- Ties the nodding servo of a robot's head to the face plate. It moves with the head, ±15° (stops at 17°).
- Datum: middle of the tilt axis, which is x (left); y rear, z up.
- Face plate: its back is y -58. M3 screws come through at x 3.75, z 25 and 47, and stand out 4 mm.
- Servo: case 20.5 deep (y), from z -10 to 30.5. Its ears seat at x 15.5, facing inward, with M3 holes at y ±5, z -13.75 and 34.25.
- The neck ends in a hollow ball about the datum, 124 mm outside and 119 inside, open at the top; its rim is at z -4.
- Another bracket takes the space beyond x -8.
- Load: servo stall, 5.9 N m about x, and half of a 1 kg head.
- Indoors. One per robot, 30 a year.

The servo hangs 58 mm behind the face plate, so an angle of 2 mm sheet is the short way between them: a web on the plate and a cheek in the servo's ear plane. 5052 aluminium, laser cut and bent once, is light in the head and takes the bend well.

The cheek has a 21 x 41 opening for the case, 0.25 mm clear all round. At the narrowest, strips 7.5 mm wide remain beside it. At stall each row of ear screws carries 5,900 / 48 = 123 N, and the strips bend with 61.5 × 20.5 / 18.75 = 67 MPa, well within this sheet.

The lower edge steps up to z 17 between web and servo. A straight edge at the cheek's lowest level, z -20, would hit the neck's rim. With the step, the web stays above the rim even at 17°.

Two 4.2 mm holes in the web take M3 clinch nuts, so the face screws go in from the front alone.

The part in CadQuery (millimetres):

```python
"""Servo bracket."""

import cadquery as cq


def grid(dx, dy, x=0, y=0):
    """The four corners of a hole pattern dx by dy about (x, y)."""
    return [(x + i * dx / 2, y + j * dy / 2) for i in (1, -1) for j in (-1, 1)]


CLEAR = {3: 3.4, 4: 4.5, 5: 5.5, 6: 6.6}  # ISO 273 medium
SMALL_CLINCH_HOLE = 4.2
SHEET = 2
BEND_R = 2.5
SERVO_SIZE = (38, 20.5, 40.5)
SERVO_AXIS = 10
SERVO_EARS = (10, 48)
FRAME_LEFT = 15.5
FRAME_RIGHT = -28
FRAME_TOP = 55
SERVO_HOLES = grid(*SERVO_EARS, 0, SERVO_SIZE[2] / 2 - SERVO_AXIS)
FACE_Y = -60
FACE_LOW = 17
FACE_SCREWS = grid(20, 22, (FRAME_LEFT + FRAME_RIGHT) / 2, 36)

FRAME_WEB, FRAME_MIDDLE = FACE_Y + SHEET, (FRAME_LEFT + FRAME_RIGHT) / 2


def head_cheek(end, low, top):
    """An angle that reaches from the face plate's back to the tilt axis, which is x."""
    outer = BEND_R + SHEET
    angle = (
        cq.Workplane("XY", origin=(0, 0, -30))
        .moveTo(end, FRAME_WEB)
        .lineTo(FRAME_LEFT - outer, FRAME_WEB)
        .tangentArcPoint((outer, outer))
        .lineTo(FRAME_LEFT, 20)
        .lineTo(FRAME_LEFT - SHEET, 20)
        .lineTo(FRAME_LEFT - SHEET, FRAME_WEB + outer)
        .tangentArcPoint((-BEND_R, -BEND_R))
        .lineTo(end, FRAME_WEB + SHEET)
        .close()
        .extrude(100)
    )

    # Side view in (y, z), with the radius of each round corner
    corners = [(-18, FACE_LOW, 4), (-18, low, 3), (18, low, 3), (18, top, 10), (-30, FRAME_TOP, 10)]
    side = (
        cq.Workplane("YZ", origin=(-40, 0, 0))
        .polyline([(FRAME_WEB - 1, FACE_LOW)] + [(y, z) for y, z, _ in corners] + [(FRAME_WEB - 1, FRAME_TOP)])
        .close()
        .extrude(80)
    )
    for y, z, radius in corners:
        side = side.edges("|X").edges(cq.selectors.NearestToPointSelector((0, y, z))).fillet(radius)

    screws = (
        cq.Workplane("XZ", origin=(0, FRAME_WEB, 0))
        .pushPoints(FACE_SCREWS)
        .circle(SMALL_CLINCH_HOLE / 2)
        .extrude(-SHEET)
    )
    return angle.intersect(side).cut(screws)


servo_body = (
    cq.Workplane("YZ")
    .center(0, SERVO_SIZE[2] / 2 - SERVO_AXIS)
    .rect(SERVO_SIZE[1] + 0.5, SERVO_SIZE[2] + 0.5)
    .extrude(20)
)
servo_screws = cq.Workplane("YZ").pushPoints(SERVO_HOLES).circle(CLEAR[3] / 2).extrude(20)

bracket = head_cheek(FRAME_MIDDLE + 2, -20, 44).cut(servo_body).cut(servo_screws)

result = bracket
```
